A single-board computer rides on a rover's open deck and needs protection from knocks. Design the lower half of its case; a separate lid lies on top. Datum: centre of the case's underside, in mm.

- Computer: 85 × 56 × 1.4, holes at x = −39 and 19, y = ±24.5. Its sockets stand 15 above the board and open toward +x, at x = 44.5.
- The lid's four M2.5 screws pass through the computer and end in this part. They are undone often.
- Power plug: grip 10 × 6, from −y at x = −32, centred 2.8 above the board's underside.
- The memory card is pulled out toward −x, from under the board.
- The case stands on four M3 posts at (±22, ±14), screwed from inside, heads 2.4 high.
- A mast foot comes to x = −49.
- The computer gives off heat; air to 40 °C.
- Ten a year.

Height follows from the stack. The floor is 2.4 mm and the post screws' heads reach 4.8. Bosses carry the board at 7.6, which leaves 2.8 mm for solder points. The sockets then end at 24.0, so the walls stop at 25.

The case is 96 by 66 mm outside with 2 mm walls, and clears the mast foot by 1 mm. It is printed in PETG on its floor. PETG stands the warmth, and the open box needs no supports.

Threads cut in plastic would wear out with frequent opening, so each 7.6 mm boss has a 3.5 mm hole, 6 deep, for a brass M2.5 insert.

The +x end is open over 56 mm from 1 mm above the bosses, for all the sockets. The power opening is 12 by 8 mm, 1 mm larger than the plug all round. At −x a 14 mm notch cuts wall and floor, so that fingers reach the card. Five slots, 40 by 3 mm, let air in under the board.

The part in CadQuery (millimetres):

```python
"""Computer case."""

import cadquery as cq

M3_CLEAR = 3.4
PI, PI_HOLES = (85, 56, 1.4), [(x, y) for x in (-39, 19) for y in (-24.5, 24.5)]  # Raspberry Pi: M2.5 at 58 x 49
PI_POWER = (-32, -29, 2.8)
CASE = (96, 66, 25)
CASE_WALL = 2
CASE_FLOOR = 2.4
CASE_BOSS_Z = 7.6
CASE_POSTS = (44, 28)
UP = (True, True, False)


length, width, height = CASE
case = cq.Workplane("XY").box(length, width, height, centered=UP).edges("|Z").fillet(5)
cavity = (
    cq.Workplane("XY", origin=(0, 0, CASE_FLOOR))
    .box(length - 2 * CASE_WALL, width - 2 * CASE_WALL, height, centered=UP)
    .edges("|Z")
    .fillet(3)
)
case = case.cut(cavity)

bosses = cq.Workplane("XY").pushPoints(PI_HOLES).circle(3.8).extrude(CASE_BOSS_Z)
inserts = (
    cq.Workplane("XY", origin=(0, 0, CASE_BOSS_Z)).pushPoints(PI_HOLES).circle(1.75).extrude(-6)
)  # heat-set insert M2.5
case = case.union(bosses).cut(inserts)

posts = cq.Workplane("XY").rarray(*CASE_POSTS, 2, 2).circle(M3_CLEAR / 2).extrude(CASE_FLOOR)
vents = cq.Workplane("XY").rarray(6, 1, 5, 1).slot2D(40, 3, 90).extrude(CASE_FLOOR)
case = case.cut(posts).cut(vents)

ports = cq.Workplane("XY", origin=(length / 2, 0.5, CASE_BOSS_Z + 1)).box(10, PI[1], height, centered=UP)
power = cq.Workplane("XY", origin=(PI_POWER[0], -width / 2, CASE_BOSS_Z + PI_POWER[2])).box(12, 2 * CASE_WALL, 8)
card = cq.Workplane("XY", origin=(-length / 2, 0, 0)).box(16, 14, height, centered=UP)  # for the memory card
case = case.cut(ports).cut(power).cut(card)

result = case
```
